- Where it works: in a humanoid's upper arm, between the drive that lifts the arm sideways and the drive that twists it.
- Datum: the lifting axis, along y (forward); z up, x outward.
- Lifting drive: output at y = 30 facing forward, Ø45 hub, six M3 on Ø36, a 3 mm locating pin at radius 18, a cable through the centre. Its Ø70 body reaches back to y = −26 and stays still while the link swings from 5 to 175 degrees.
- Twist drive: axis along z, output facing down at z = −125, flange face at z = −103, Ø49 body, six M2.5 on Ø54.5. Its motor reaches up to z = −73.
- Covers: M2.5 screws in front at x ±10, z −48 and −60; behind at y = −36, x ±12, z −28 and −38.
- Load: 29 N m about the shoulder, in any direction.
- 120 a year, both arms.

The lifting drive fills the middle and must stay free as the arm swings, so the link passes around it like a stirrup, open at both sides.

Only the front leg carries load, because only the front has an output. With the arm stretched forward it bends across its thickness. It is 7 mm thick and 40 mm wide, less two cover-screw holes: 29 N m / 286 mm³ = 101 MPa. That is comfortable in 7075 and would be less so in a soft alloy.

The hub sits in a 1 mm recess of Ø45.04, which centres it. The M3 heads are sunk, and a 9.5 mm hole takes the cable's bush.

The floor is a 9 mm ring round the twist drive, of its own 30 mm radius. The rear leg is 5 mm thick, stops at z = −24 and carries the cover's screws only.

I mill it from one block, because a bolted corner would sit where the bending is high. It is symmetric in x and fits both arms.

The part in FreeCAD (millimetres):

```python
"""Upper arm link."""

import math
import FreeCAD as App
import Part
from FreeCAD import Vector

ARM_SEAM = 125
FREE_HOLE = {3: 3.4}
HEAD_HOLE = {3: 6.2}
SLIP, LEAD = 0.04, 0.4  # play on a pilot, lead-in chamfer


class Hub(tuple):
    """A circle that an outline wraps."""


def profile(*corners):
    """A face from corners in counter-clockwise order: (u, v), (u, v, fillet radius) or a Hub."""
    spots = [Vector(c[0], c[1], 0) for c in corners]
    wraps = [c[2] if isinstance(c, Hub) else 0 for c in corners]
    lines, edges = [], []
    for k, a in enumerate(spots):
        n = (k + 1) % len(spots)
        b, ra, rb = spots[n], wraps[k], wraps[n]
        run = b - a
        t = math.atan2(run.y, run.x) - math.acos((ra - rb) / run.Length)
        out = Vector(math.cos(t), math.sin(t), 0)
        lines.append([a + out * ra, b + out * rb])
    ways = [(b - a).normalize() for a, b in lines]
    for k, c in enumerate(corners):
        if len(c) > 2 and not wraps[k]:
            back = c[2] * math.tan(ways[k - 1].getAngle(ways[k]) / 2)
            lines[k - 1][1] = lines[k - 1][1] - ways[k - 1] * back
            lines[k][0] = lines[k][0] + ways[k] * back
    for k, c in enumerate(corners):
        if len(c) > 2:
            p, q, way = lines[k - 1][1], lines[k][0], ways[k - 1]
            chord = q - p
            bend = math.atan2(way.x * chord.y - way.y * chord.x, way.dot(chord))
            middle = (p + q) * 0.5 + Vector(chord.y, -chord.x, 0) * (math.tan(bend / 2) / 2)
            edges.append(Part.Arc(p, middle, q).toShape())
        edges.append(Part.LineSegment(*lines[k]).toShape())
    return Part.Face(Part.Wire(edges))


def prism(axis, a, b, face):
    """The face drawn out along an axis from a to b. Its u, v are y, z along x; x, z along y; x, y along z."""
    turn = {
        "x": App.Rotation(Vector(1, 1, 1), 120),
        "y": App.Rotation(Vector(1, 0, 0), 90),
        "z": App.Rotation(),
    }[axis]
    start = Vector(0, 0, -b if axis == "y" else a)
    solid = face.extrude(Vector(0, 0, b - a))
    solid.Placement = App.Placement(turn.multVec(start), turn)
    return solid


def circle_of(count, across):
    """Spots on a bolt circle."""
    return [(across / 2 * math.cos(t), across / 2 * math.sin(t))
            for t in (2 * math.pi * k / count for k in range(count))]


def grid_of(us, vs):
    return [(u, v) for u in us for v in vs]


RECESS = 1
PIN_HEIGHT = 2

# The module on top, whose output carries the link
TOP_HUB = 45  # the output's pilot
OUT_COUNT, OUT_SCREW, OUT_CIRCLE = 6, 3, 36
OUT_GRIP = 2.8
PIN = 3
CABLE_WAY = 9.5  # the hole for its cable bush

# The twist module below it
LOW_D = 60  # over the gear ring
LOW_BODY = 49  # over the motor, which is the pilot
LOW_MOUNT = 22
HOLD_COUNT, HOLD_SCREW = 6, 2.5
HOLD_CIRCLE = (LOW_D + LOW_BODY) / 2

FACE = 30  # the top module's output
HALF = 20
BACK = -36  # the far cheek, which takes the cover's screws
STIRRUP_PLATE, STIRRUP_RING, CHEEK = 6, 9, 5
COVER_SCREW = 2.5

out, floor = FACE + STIRRUP_PLATE, LOW_MOUNT - ARM_SEAM
top, cheek = floor + STIRRUP_RING, -TOP_HUB / 2 - 1.5
inner = FACE - RECESS

frame = prism("x", -HALF, HALF, profile(
    (BACK, floor), (out, floor), (out, top + 10), (inner, top + 10),
    (inner, top, 5), (BACK + CHEEK, top, 5), (BACK + CHEEK, cheek), (BACK, cheek)))
plate = prism("y", inner, out, profile(
    (HALF, top + 8), (HALF, -TOP_HUB * 0.7, 12), Hub((0, 0, TOP_HUB / 2 + 3)),
    (-HALF, -TOP_HUB * 0.7, 12), (-HALF, top + 8)))
ring = prism("z", floor, top, profile(
    (HALF, BACK), (HALF, BACK + CHEEK, 6), Hub((0, 0, LOW_D / 2)), (HALF, out - CHEEK, 6), (HALF, out),
    (-HALF, out), (-HALF, out - CHEEK, 6), Hub((0, 0, LOW_D / 2)), (-HALF, BACK + CHEEK, 6), (-HALF, BACK)))
link = frame.multiFuse([plate, ring]).removeSplitter()

X, Y, Z = Vector(1, 0, 0), Vector(0, 1, 0), Vector(0, 0, 1)

# The pilot bore and the threads of the ring that carries a module
thick = STIRRUP_RING + 5
pilot = (LOW_BODY + SLIP) / 2
tools = [
    Part.makeCylinder(pilot, thick, Vector(0, 0, floor), Z),
    Part.makeCone(pilot + LEAD, pilot, LEAD, Vector(0, 0, floor), Z),
]
for x, y in circle_of(HOLD_COUNT, HOLD_CIRCLE):
    tools.append(Part.makeCylinder(HOLD_SCREW / 2, thick, Vector(x, y, floor), Z))

# The recess, pin hole, screw holes and cable way over the top module's output
tools += [
    Part.makeCylinder((TOP_HUB + SLIP) / 2, RECESS, Vector(0, inner, 0), Y),
    Part.makeCylinder(CABLE_WAY / 2, RECESS + STIRRUP_PLATE, Vector(0, inner, 0), Y),
    Part.makeCylinder((PIN + 0.1) / 2, PIN_HEIGHT + 0.5, Vector(0, FACE, OUT_CIRCLE / 2), Y),
]
for x, z in circle_of(OUT_COUNT, OUT_CIRCLE):
    tools.append(Part.makeCylinder(FREE_HOLE[OUT_SCREW] / 2, STIRRUP_PLATE, Vector(x, FACE, z), Y))
    tools.append(Part.makeCylinder(HEAD_HOLE[OUT_SCREW] / 2, STIRRUP_PLATE - OUT_GRIP, Vector(x, FACE + OUT_GRIP, z), Y))

# Shoulder front
for x, z in grid_of((-10, 10), (-48, -60)):
    tools.append(Part.makeCylinder(COVER_SCREW / 2, STIRRUP_PLATE + RECESS, Vector(x, inner, z), Y))

# Shoulder back
for x, z in grid_of((-12, 12), (-28, -38)):
    tools.append(Part.makeCylinder(COVER_SCREW / 2, CHEEK, Vector(x, BACK, z), Y))

for tool in tools:
    link = link.cut(tool)

result = link.removeSplitter()
Part.show(result)
```
